Design the swinging finger of an air gripper: a piston pushes its upper end outward, and a pad below presses on a moulding. Distances are from the pivot axis, in mm.

- Pivot: 2 mm dowel across a slot 4.3 wide. The finger swings 13° inward, starting 1.5° outside upright.
- Piston: flat upright face, 8.4 across, chamfered 0.3, centred 10.5 above. It starts 1.0 inward and moves 2.6 outward with up to 45 N.
- Slot floor: 2.5 inward, and stops the finger at full swing; above height 5 it is only 0.7 inward.
- The body's underside is 8.5 below.
- Return spring: 3.7 across, 5.3 below, pushing outward with 12 to 16 N. At rest its end is 0.7 outward.
- Pad, finger upright: 16 wide, 19 high, back face 15.8 outward, middle 25.3 below. Four 3 mm stems, 8 apart across and 10 in height, collared for a 3.5 thickness.
- Pad load: 13 N, 34 below, or 27 N, 17 below.
- 5 million cycles; 3,600 a year.

The slot fixes the tail at 4.2 mm thick, so strength has to come from the alloy and the side view. The weakest place is beside the spring's notch, where 2.5 mm remains: 13 N × 29 mm / 4.1 mm³ = 92 MPa, before the notch's own effect. Over 5 million cycles that leaves 6061 little margin, so I take 7075-T6, milled from flat bar.

The piston's flat face pushes on a cam of 3 mm radius, centred 11.8 mm above the pivot. It makes line contact, and the lever stays between 11.1 and 11.9 mm. Below the cam a waist clears the piston's lower edge.

The spring's seat is tilted 5°, which makes it square to the spring at half swing. Below it a short heel land meets the slot's floor.

Under the body the arm gains a flange 6 mm wide, then becomes a plate 16 mm wide and 3.5 mm thick, with four 3.2 mm holes for the stems. The eye is 2.06 mm, free on the dowel, and the cheeks are chamfered 0.3 mm to enter the slot.

The part in CadQuery (millimetres):

```python
"""Finger."""

import math
import cadquery as cq

BORE_FLOOR = 1.5                    # the piston's home stop
SLOT_W = 4.3
SLOT_FLOOR = 6.2                    # the finger's closed stop
PIVOT_R, PIVOT_Z = 8.7, 8.5
PIN_D = 2
EYE_D = PIN_D + 0.06                # greased; runs with 0.03 to 0.05 of play once anodised
EYE_CHAMFER = 0.3
PISTON_L = 6.2
OPEN_ANGLE = 1.5                    # at rest the jaws lean this far out
SWING = 13
FINGER_T = SLOT_W - 0.1
CHEEK_CHAMFER, CHEEK_CHAMFER_Z = 0.3, -8.3      # leads the finger into its slot, and runs out above the ledge
BACK_X = 3
KINK_Z, KINK_FILLET = 6.6, 3
TIP_X, TIP_Z, TIP_FILLET = 1.2, 13.3, 0.5
CAM_R, CAM_Z = 3, 11.8              # the round on which the piston pushes
WAIST_Z, WAIST_ANGLE, WAIST_FILLET = 6.2, 15, 2.5       # clears the piston's lower edge and the slot's shallower floor
EYE_X, EYE_FILLET = -2.25, 3        # stays clear of the slot's floor
HEEL_Z = -8.8                       # only the land between here and the spring's seat meets the slot's floor
INSTEP_Z, INSTEP_FILLET = -10.2, 2.5
ARM_Z, ARM_FILLET, KNEE_FILLET = -6.8, 2.5, 2
LEDGE_Z = -10.3
FLANGE_X, FLANGE_Z, FLANGE_W, FLANGE_FILLET = 1, -12.5, 6, 1
THROAT_FILLET = 2.2
PLATE_X, PLATE_T, PLATE_W, PLATE_Z = 19.3, 3.5, 16, -34.8
PLATE_HOLE_D, PLATE_HOLE_CHAMFER = 3.2, 0.3
SEAT_X, SPRING_DROP = 0.6, 5.3      # the middle of the spring's seat, which is square to the spring at half swing
SEAT_W, SEAT_FILLET = 5.2, 1        # a notch wider than the spring, whose round roots lead it in
SPRING_D = 3.7
PAD_L = 19
PEG_ACROSS, PEG_ALONG = 8, 10


def swung(x, z, angle):
    """Radius and height in the body of the finger's point (x, z), with the jaw turned inward from upright by angle."""
    c, s = math.cos(math.radians(angle)), math.sin(math.radians(angle))
    return PIVOT_R + x * c + z * s, PIVOT_Z + z * c - x * s


SHUT_ANGLE = SWING - OPEN_ANGLE
PLATE_IN = PLATE_X - PLATE_T
PAD_Z = PLATE_Z + PAD_L / 2
SEAT_ANGLE = SWING / 2 - OPEN_ANGLE
CAM_X = (BORE_FLOOR + PISTON_L + CAM_R - swung(0, CAM_Z, -OPEN_ANGLE)[0]) / math.cos(math.radians(OPEN_ANGLE))


def finger_blank():
    """The finger's side view without the spring's seat, with x outward and y up."""
    def cam(z):
        return CAM_X - math.sqrt(CAM_R**2 - (z - CAM_Z) ** 2), z

    def heel(z):  # this face lies on the slot's floor when the jaw is shut
        a = math.radians(SHUT_ANGLE)
        return (SLOT_FLOOR - PIVOT_R - z * math.sin(a)) / math.cos(a), z

    flank = cam(CAM_Z - CAM_R * math.sin(math.radians(WAIST_ANGLE)))
    waist = (flank[0] + (flank[1] - WAIST_Z) * math.tan(math.radians(WAIST_ANGLE)), WAIST_Z)
    wire = (
        cq.Workplane("XY")
        .polyline([flank, waist, (EYE_X, 0), heel(-SPRING_DROP - SPRING_D / 2), heel(HEEL_Z), (FLANGE_X, INSTEP_Z), (FLANGE_X, FLANGE_Z), (PLATE_IN, FLANGE_Z),
                   (PLATE_IN, PLATE_Z), (PLATE_X, PLATE_Z), (PLATE_X, ARM_Z), (BACK_X, ARM_Z), (BACK_X, KINK_Z), (TIP_X, TIP_Z), cam(TIP_Z)])
        .threePointArc(cam(CAM_Z), flank)
        .wire()
        .val()
    )
    outline = cq.Sketch().face(wire)
    for point, radius in ((waist, WAIST_FILLET), ((EYE_X, 0), EYE_FILLET), ((FLANGE_X, INSTEP_Z), INSTEP_FILLET), ((PLATE_IN, FLANGE_Z), THROAT_FILLET),
                          ((PLATE_X, ARM_Z), KNEE_FILLET), ((BACK_X, ARM_Z), ARM_FILLET), ((BACK_X, KINK_Z), KINK_FILLET),
                          ((TIP_X, TIP_Z), TIP_FILLET), (cam(TIP_Z), TIP_FILLET)):
        outline = outline.vertices(cq.selectors.NearestToPointSelector((*point, 0))).fillet(radius).reset()
    return outline


def finger_outline():
    """The finger's side view with the spring's seat."""
    a = math.radians(SEAT_ANGLE)
    middle = (SEAT_X - SEAT_W / 2 * math.cos(a), -SPRING_DROP - SEAT_W / 2 * math.sin(a))
    seat = cq.Sketch().rect(SEAT_W, SEAT_W).vertices().fillet(SEAT_FILLET).reset()
    return finger_blank().push([middle]).face(seat, angle=SEAT_ANGLE, mode="s").reset()


outline = finger_outline()


def slab(width):
    """The finger's outline, extruded to a width about the middle plane."""
    return cq.Workplane("XZ", origin=(0, width / 2, 0)).placeSketch(outline).extrude(width)


# Tail and arm, as thick as the slot takes, with chamfered cheeks
finger = slab(FINGER_T).faces("|Y").edges().chamfer(CHEEK_CHAMFER)

# The chamfer runs out; below the ledge the finger is as wide as its jaw plate
for top, width in ((CHEEK_CHAMFER_Z, FINGER_T), (LEDGE_Z, PLATE_W)):
    above = cq.Workplane("XY", origin=(0, 0, top)).box(4 * PLATE_X, 2 * PLATE_W, 2 * TIP_Z, centered=(True, True, False))
    finger = finger.union(slab(width).cut(above))

# Inside the jaw plate the arm narrows to its flange
side = (
    cq.Workplane("XY", origin=(PLATE_IN - PLATE_X, (FLANGE_W + PLATE_W) / 2, 0))
    .box(2 * PLATE_X, PLATE_W, -2 * PLATE_Z)
    .edges("|Z and >X and <Y")
    .fillet(FLANGE_FILLET)
)
finger = finger.cut(side).cut(side.mirror("XZ"))

# Pivot eye and the holes for the pad's stems
for plane, y in (("XZ", -FINGER_T / 2), ("ZX", FINGER_T / 2)):
    finger = (
        finger.copyWorkplane(cq.Workplane(plane, origin=(0, y, 0)))
        .pushPoints([(0, 0)])
        .cskHole(EYE_D, EYE_D + 2 * EYE_CHAMFER, 90)
    )
finger = (
    finger.copyWorkplane(cq.Workplane("ZY", origin=(PLATE_IN, 0, PAD_Z)))
    .rarray(PEG_ALONG, PEG_ACROSS, 2, 2)
    .cskHole(PLATE_HOLE_D, PLATE_HOLE_D + 2 * PLATE_HOLE_CHAMFER, 90, PLATE_T + 1)
)

result = finger
```
